A lid is wanted over the 400 V terminals of a transformer. The fitter must see the screws through it, pull it off by hand with 5 to 50 N, and be able to put it back either way round.

It rests on four upright partitions of a terminal block. With z = 0 at their tops and x along the block, they stand at x = 7.25, 21.75, 36.25 and 50.75, each 1.4 mm thick at the top. At both long sides each partition has a nose that reaches y = ±18.3, with a flat underside at z = −2; above, it slopes in to y = ±17.5 at the top. Below the nose, the partition's edge stands at y = ±17.5.

Keep within x = −2 to 60, because another lid begins beyond the lower end. Leave everything below z = −8 free for cable lugs. Between the partitions, the screws' heads rise to z = −4.8. The plastic must meet UL 94 V-0, in cabinet air at 40 °C. Volume: 1,500 a year.

Clear polycarbonate V0 shows the screws and bends without cracking. The lid is a shallow channel, 58 × 40 mm and 6 mm high with 1.5 mm walls, symmetric about x = 29, so it fits both ways.

Barbs on the lips hook under the noses of the two outer partitions. A slit frees each lip's end as an arm, 13 mm from root to barb. The barb overlaps the nose by 0.64 mm, which strains the arm 1.5 × 1.5 × 0.64 / 13² = 0.85%. Each arm then pushes with about 3.4 N. The barbs slope at 45°, so with friction four of them let go at about 4 × 3.4 × 1.9 = 26 N, to be tested.

The slits also let the mould's steel reach the barbs' upper faces, so a plain two-plate tool will do. Small ribs inside the outer partitions stop the lid from sliding lengthwise.

The part in build123d (millimetres):

```python
"""Long cover."""

from math import radians, tan
from build123d import *

BAYS, PITCH, POLES = 7, 14.5, (0, 2, 4, 6)
BLOCK_L = 136
BLOCK_H = 34
WALL = 2
CORNER_R = 0.8
DRAFT = 1
NOSE_Z = 32
WIDEN = 2.5
SCREW_Y = 10
COVER_D, COVER_T, COVER_H, BARB, BARB_W, ARM_L = 40, 1.5, 6, 0.8, 3, 13
LIP_Y, BARB_Z = COVER_D / 2 - COVER_T, NOSE_Z - BLOCK_H
BARB_Y = LIP_Y - (COVER_H - COVER_T + BARB_Z) * tan(radians(DRAFT))
LONG_COVER = (0, 58)
BAY_X = [(i - (BAYS - 1) / 2) * PITCH for i in range(BAYS)]
POLE_X = [BAY_X[i] for i in POLES]
POLE_W = [PITCH + 2 * WIDEN] * 2 + [PITCH] * 2
PARTITION_X = [x + side * w / 2 for x, w in zip(POLE_X, POLE_W) for side in (-1, 1)]


def cover_catches(span):
    """The outermost partitions under a cover."""
    under = [x for x in PARTITION_X if span[0] < x < span[1]]
    return under[0], under[-1]


def cover_windows(span):  # slits that free the lips' ends as springs, and let the mould form the barbs
    with BuildPart() as windows:
        for catch, side in zip(cover_catches(span), SIDES):
            with BuildSketch(Plane.YZ.offset(catch - side * ARM_L)):
                Polygon((BARB_Y, BARB_Z), (BARB_Y + 0.1, COVER_T), (BARB_Y - 1.3, COVER_T), (BARB_Y - 1, BARB_Z - 1), align=None)
                mirror(about=Plane.YZ)
            extrude(amount=2 * ARM_L, dir=(side, 0, 0))
    return windows.part


SIDES = LEFT, RIGHT = -1, 1
span = LONG_COVER

first, last = cover_catches(span)
with BuildPart() as lid:
    with BuildSketch(Plane.XY.offset(COVER_T - COVER_H)), Locations((sum(span) / 2, 0)):
        Rectangle(span[1] - span[0], COVER_D)
    extrude(amount=COVER_H, taper=DRAFT)
    fillet(lid.edges().filter_by(Axis.X).group_by(Axis.Z)[-1], CORNER_R)
    with BuildSketch(Plane.XY.offset(COVER_T - COVER_H)):
        Rectangle(BLOCK_L, 2 * LIP_Y)
    extrude(amount=COVER_H - COVER_T, taper=DRAFT, mode=Mode.SUBTRACT)
    with BuildSketch(Plane.YZ.offset(first), Plane.YZ.offset(last)):
        Polygon((BARB_Y, BARB_Z), (BARB_Y - BARB, BARB_Z - BARB), (LIP_Y, COVER_T - COVER_H), (LIP_Y + BARB, BARB_Z), align=None)
        mirror(about=Plane.YZ)
    extrude(amount=BARB_W / 2, both=True)
    with BuildSketch(), Locations((first + WALL, 0), (last - WALL, 0)), GridLocations(0, 3 * SCREW_Y, 1, 2):
        Rectangle(WALL, WALL)
    extrude(amount=-COVER_T, taper=DRAFT)
    add(cover_windows(span), mode=Mode.SUBTRACT)

result = lid.part
```
